A setter works from a steel deck beside a bolt former. Please design the bearer for the deck's left and rear edges: one piece for both, two a machine, 48 a year.

Measure lengths from its front end (its left end at the rear edge), and heights down from the deck plate's underside.

- **Above:** the 4 mm deck plate rests on it all along.
- **Left edge:** it fits between two corner posts, 1130 mm apart face to face. From 735 on, the machine's sheet housing lies flush outside it, with M6 threads at 835 and 1075, 22 mm down, to stop the platform creeping.
- **Rear edge:** it starts against the left bearer, and a post stands behind it from 995 to 1035.
- **Both:** a joist meets its inner side from 545 to 585, level with the top.

The deck carries 1500 N, at worst all at mid-length of one bearer. Indoors, oily.

The bearer has to support a plate from below and lie flat against a wall, so I use an angle: 40 x 40 x 4, sawn square to 1130 from S235 bar, welded in and painted. One leg lies under the plate and meets the joist. The other hangs down against the housing.

With its ends taken as hinged, the load bends it with 1500 x 1130 / 4 = 424 N m. The bare angle's section modulus is about 1615 mm³, which gives 262 N/mm², above the steel's 235. Welded to the plate, and counting a 100 mm strip of it, the modulus is about 2150 mm³ and the stress 197 N/mm². So the plate must be welded on, not just laid.

Two 6.6 mm holes at 835 and 1075 take the M6 screws. At 22 mm down they sit midway below the top flange, clear for the heads. The rear bearer leaves them unused, so one piece serves both.

The model, in CadQuery:

```python
"""Angle 40x1130. The deck's left and rear bearer; the left one is screwed to the machine's housing so that the platform can't creep.

z runs along it from its front end (at the rear edge, its left end), y down from the deck plate's underside, x inward under the plate.
"""

import cadquery as cq

CLEAR = {4: 4.5, 6: 6.6, 8: 9, 10: 11, 12: 13.5, 16: 17.5, 20: 22}  # ISO 273 medium
PLATFORM_SCREWS = [(-350, 483), (-110, 483)]
PLATFORM = 1225
DECK_Z = 505
ANGLE = 40
DECK_BACK = -15


def angle_bar(leg, wall, length):
    return (
        cq.Workplane("XY")
        .polyline([(0, 0), (leg, 0), (leg, wall), (wall, wall), (wall, leg), (0, leg)])
        .close()
        .extrude(length)
    )


bar = angle_bar(ANGLE, ANGLE / 10, PLATFORM + DECK_BACK - 2 * ANGLE)
holes = (
    cq.Workplane("YZ")
    .pushPoints([(DECK_Z - z, PLATFORM - ANGLE + y) for y, z in PLATFORM_SCREWS])
    .circle(CLEAR[6] / 2)
    .extrude(ANGLE / 10)
)

result = bar.cut(holes)
```
